Four of these carry outside forces into the end walls of a robot's hull: two hold the bumper at the front, two hold towing eyes at the rear. They stand 176 mm either side of the middle, 299 mm above the ground.

Measured from the wall's outer face, a sheet panel lies from 58.1 to 60 mm and a plastic cover reaches 62.8 mm; both have 14.5 mm holes here. The bumper or eye seats at 62.8 mm and brings an M8 thread. Pull is up to 1 kN and push up to 1.2 kN, and none of it may rest on the plastic. The wall is 3 mm thick, with access from inside during assembly. Production takes 480 a year, for use in all weathers.

The force has to pass through the cover without squeezing it. The post is therefore stepped: a 22 mm body ends at the panel, and a 14 mm pilot goes on through both holes to 62.8 mm, level with the cover's face. Bumper or eye then seats on metal, while the shoulder backs the panel.

I turn it from 6061-T6 bar. Both ends have M8 threads, 17 mm deep, which suit the eye's shank and a bolt through the hull's wall. The wide foot spreads the load on the thin wall.

The weakest place under pull is the pilot around its thread: 104 mm² carry 1 kN at about 10 MPa. A 5 mm cross hole at mid-length takes a pin that stops the post from turning while its wall bolt is tightened. Panel and cover hide the hole by the time the bumper's screw or the eye goes in; the wall bolt then holds the post, and that turning can only tighten it.

CAD program (CadQuery, mm):

```python
"""Bumper post."""

import cadquery as cq

POST_D = 22
PANEL_T = 1.9
PANEL_X = 60
COVER_T = 2.5
COVER_X = PANEL_X + COVER_T + 0.3
NOSE_POST_L = PANEL_X - PANEL_T
TOMMY_HOLE = 5
BUMPER_PILOT, BUMPER_THREAD_L, BUMPER_DRILL_L = 14, 17, 21  # the pilot passes through panel and cover; thread and drill depths are those of both ends


def turned(points):
    """A round piece from its half section (radius, z)."""
    return cq.Workplane("XZ").polyline(points).close().revolve(360, (0, 0), (0, 1))


def drilled(d, depth, core, drill_depth):
    """A blind hole, tapped or reamed to d, downward from z = 0."""
    return turned([(0, 0), (d / 2, 0), (d / 2, -depth), (core / 2, -depth), (core / 2, -drill_depth), (0, -drill_depth - 0.18 * core)])


r, pilot = POST_D / 2, BUMPER_PILOT / 2
post = turned([(0, 0), (r - 0.5, 0), (r, 0.5), (r, NOSE_POST_L - 0.5), (r - 0.5, NOSE_POST_L), (pilot, NOSE_POST_L), (pilot, COVER_X - 0.5), (pilot - 0.5, COVER_X), (0, COVER_X)])

bumper_hole = drilled(8, BUMPER_THREAD_L, 6.8, BUMPER_DRILL_L)
tommy_hole = cq.Workplane("YZ", origin=(0, 0, COVER_X / 2)).circle(TOMMY_HOLE / 2).extrude(POST_D, both=True)

result = (
    post
    .cut(bumper_hole.translate((0, 0, COVER_X)))
    .cut(bumper_hole.rotate((0, 0, 0), (1, 0, 0), 180))
    .cut(tommy_hole)
)
```
